A status light shines from the back of a robot's head. Behind this part, twelve blue LEDs sit on a board 170 mm long and 16 mm high. Guests should see an even glow, not single points.

Sizes are from the board's lit face:

- The opening in the white head is a slot with round ends, 196.4 × 20.4 mm at 9 mm from the board, widening outward by 1° a side.
- The head's surface bulges. It lies 30 mm from the board at the middle and about 10 mm at the slot's ends. The part continues that surface.
- The board lies on a floor in the head, 2.5 mm thick. Two 2.9 mm tapping screws, 110 mm apart, come through floor and board from behind and reach 8.9 mm past the board's face. They hold board and part to the head.
- No fixing may show from outside.
- People brush against it and wipe it clean.

An even glow needs a diffusing material and some distance from the LEDs. The bulge gives about 28 mm at the middle but only about 8 mm at the ends, so the ends will look less even.

The part is moulded in diffusing polycarbonate, which is tough enough for a place that people touch. It is a curved cap, 2.5 mm thick, cut from the same surface as the head, so the outline runs through without a step. It is 196 × 20 mm at its widest line, 9.4 mm from the board, and tapers by 0.75° both ways from there. Only the cap's round ends reach back to that line, and there the mould parts on it. Between them it parts along the cap's inner edge.

Two bosses, 5.8 mm across at their ends, reach from the cap down to the board. The screws pull them against it, which clamps the board and hides the fixing. Each boss has a 2.5 mm hole, 22 mm deep. The screw uses 8.9 mm, and the rest keeps the long boss from becoming a thick lump.

The part in CadQuery (millimetres):

```python
"""Light lens, drawn where it sits in the robot: x runs across, z up from the floor.

The board's lit face lies at y = -71.6 with its middle at x = 0, z = 1041, and shines toward -y.
The head is the top of an arch that stands on two uprights.
"""

import math
import cadquery as cq

ARCH_Y, ARCH_X = -8, 221  # the arch's middle plane, its outer faces
UPRIGHT_T = 20
UPRIGHT_D = 80
INNER_X = ARCH_X - UPRIGHT_T
HEAD_WALL, HEAD_DRAFT = 2.5, 1
HEAD_TOP, HEAD_BOTTOM, HEAD_OUTER_R, HEAD_INNER_R = 1050, 1008, 82, 45
HEAD_FULLNESS = 4  # weight of a section's corner: 0.7 gives an ellipse
POD = [(138, 124, 1050, 40, 4), (120, 118, 1058, 58, 2.4), (100, 98, 1064, 74, 1.8),
       (80, 78, 1070, 90, 1.4), (36, 36, 1070, 94, 1.4), (0, 0, 1070, 94, 1.4)]  # x below, x above, top, reach to the rear, fullness
LIGHT_L, LIGHT_H, LIGHT_Z, LIGHT_FLOOR, LIGHT_SCREWS = 196, 20, 1041, -70, 110
BOARD_T = 1.6


def tan(degrees):
    return math.tan(math.radians(degrees))


def peg(x, y, d, height, draft=0.5):
    """A round pin at the light's height, which narrows as it rises toward -y."""
    return cq.Workplane(obj=cq.Solid.makeCone(
        d / 2, d / 2 - height * tan(draft), height, cq.Vector(x, y, LIGHT_Z), cq.Vector(0, -1, 0)))


def head_rows(wall):
    """Control sections from the right bend to the middle: inner (x, z), outer (x, z), depth, fullness."""
    rows = [((INNER_X - HEAD_INNER_R, HEAD_BOTTOM + wall), (ARCH_X - HEAD_OUTER_R, HEAD_TOP - wall),
             UPRIGHT_D / 2 - wall, HEAD_FULLNESS)]
    for x_in, x_out, top, reach, fullness in POD:
        shift = 0.5 * wall * min(x_out / 60, 1)
        rows.append(((x_in - shift, HEAD_BOTTOM + wall), (x_out - shift, top - wall), reach - wall, fullness))
    return rows


def skin_point(net, u, v):
    """A point on a surface that is cubic from row to row and conic along each row."""
    total, point = 0, cq.Vector(0, 0, 0)
    for i, row in enumerate(net):
        for j, (pole, weight) in enumerate(row):
            share = (weight * math.comb(3, i) * u**i * (1 - u)**(3 - i)
                     * math.comb(2, j) * v**j * (1 - v)**(2 - j))
            total += share
            point = point + pole * share
    return point * (1 / total)


def head_body(first, wall=0):
    """The rear of the head over four control sections; with a wall, its room, which runs 1 past the parting."""
    rows, root, nets = head_rows(wall)[first:first + 4], ARCH_Y + bool(wall), []
    for edge in (0, 1):
        net = []
        for *rims, depth, fullness in rows:
            rim, other = (cq.Vector(x, root, z) for x, z in (rims[edge], rims[1 - edge]))
            crest = cq.Vector(0, ARCH_Y - depth - root, 0)
            corner = rim + crest + (other - rim).normalized() * (depth * tan(HEAD_DRAFT))
            net.append([(rim, 1), (corner, fullness), ((rim + other) * 0.5 + crest, 1)])
        nets.append(net)

    steps = [k / 24 for k in range(25)]
    sections = []
    for k in range(17):
        inner, outer = ([skin_point(net, k / 16, v) for v in steps] for net in nets)
        sections.append(cq.Wire.assembleEdges([
            cq.Edge.makeSpline(inner, parameters=steps),
            cq.Edge.makeSpline(outer[::-1], parameters=steps),
            cq.Edge.makeLine(outer[0], inner[0]),
        ]))
    return cq.Workplane(obj=cq.Solid.makeLoft(sections))


LENS_SEAT, LENS_WIDEST = LIGHT_FLOOR - BOARD_T, -81


def lens_outline():
    front, rear = (
        cq.Workplane(cq.Plane((0, LENS_WIDEST, LIGHT_Z), (1, 0, 0), (0, way, 0)))
        .slot2D(LIGHT_L, LIGHT_H)
        .extrude(depth, taper=0.75)
        for way, depth in ((-1, 30), (1, LENS_SEAT - LENS_WIDEST))
    )
    return front.union(rear)


def lens_boss():
    x = LIGHT_SCREWS / 2
    return peg(x, LENS_SEAT, 5.8, 30, -0.75).cut(peg(x, LENS_SEAT, 2.5, 22, 0.75))


# the right half, from the middle to the lens's end
room = head_body(3, HEAD_WALL).union(head_body(0, HEAD_WALL), tol=1e-4)
half = head_body(3).intersect(lens_outline()).cut(room.cut(lens_boss()))

result = half.mirror("YZ", union=True)
```
